A quadcopter carries two battery packs side by side on this tray, each 64 × 200 × 52 mm and 1.38 kg, lengthwise and centred at x ±32.5, y −18 from the tray's middle. Four M4 bolts at x ±170, y ±68 hang it from brackets above, and clamp to its underside two stiff cross beams with 15 mm flanges along y ±68. A foam pad 4 mm thick lies between the packs and the tray. Two straps 20 mm wide go round both packs and the tray at y −28 and 42, and a radio receiver of 34 × 46 mm sits at x −142, y −107. The width between the leg collars is 385 mm, but only 370 mm between the brackets' thick roots, which reach down beside the tray at y ±68; landings reach 3 g, every gram counts, and 200 trays are needed a year.

The beams do the spanning, so the tray only has to carry 2.76 kg of packs between and just beyond them, 81 N at 3 g. That allows a flat sheet of 1 mm. I take 7075-T6, whose high yield strength resists a dent from a dropped pack, laser cut and anodised.

The outline is 364 × 268 mm with 22 mm corners. It leaves 12 mm beyond the bolts, room for the receiver, about 10 mm to the leg collars and 3 mm to the brackets' roots.

The straps pass through slots of 25 × 4 mm at x ±66, right beside the packs, so they pull down and not outward. Four windows of 40 × 52 mm under the packs save weight; their 8 mm corners avoid sharp notches, and the foam pad keeps the packs off their edges. Eight more slots of 25 × 4 mm lie outside the packs.

The model, in CadQuery:

```python
"""Tray."""

import cadquery as cq

CLEAR = {3: 3.4, 4: 4.5}  # clearance holes, ISO 273 medium
WINDOW_R = 8
LEG_Y = 68
TRAY_W, TRAY_L, TRAY_R, TRAY_T, TRAY_BOLT_X = 364, 268, 22, 1, 170
SLOT_XS, SLOT_Y, SLOT_W, SLOT_L = (75, 107), 46, 4, 24
PACK_SIZE = (64, 200, 52)
PACK_X = 32.5
STRAP_YS = (-28, 42)
STRAP_T = 1.2
STRAP_X = PACK_X + PACK_SIZE[0] / 2 + STRAP_T / 2
TRAY_WINDOWS = tuple((x, y, 40, 52) for x in (-28, 28) for y in (-72, 15))
CORNERS = ((1, 1), (-1, 1), (-1, -1), (1, -1))


def rounded_plate(width, length, radius):
    return cq.Workplane("XY").rect(width, length).extrude(TRAY_T).edges("|Z").fillet(radius)


TRAY_BOLTS = [(x * TRAY_BOLT_X, y * LEG_Y) for x, y in CORNERS]
TRAY_SLOTS = [(sx * x, sy * SLOT_Y) for sx, sy in CORNERS for x in SLOT_XS]
TRAY_SLOTS += [(sx * (STRAP_X + 1), y) for sx in (-1, 1) for y in STRAP_YS]

tray = (
    rounded_plate(TRAY_W, TRAY_L, TRAY_R)
    .faces(">Z")
    .workplane(origin=(0, 0, 0))
    .pushPoints(TRAY_SLOTS)
    .slot2D(SLOT_L + 1, SLOT_W, 90)
    .cutThruAll()
    .faces(">Z")
    .workplane(origin=(0, 0, 0))
    .pushPoints(TRAY_BOLTS)
    .hole(CLEAR[4])
)
for x, y, width, length in TRAY_WINDOWS:
    tray = tray.cut(rounded_plate(width, length, WINDOW_R).translate((x, y, 0)))

result = tray
```
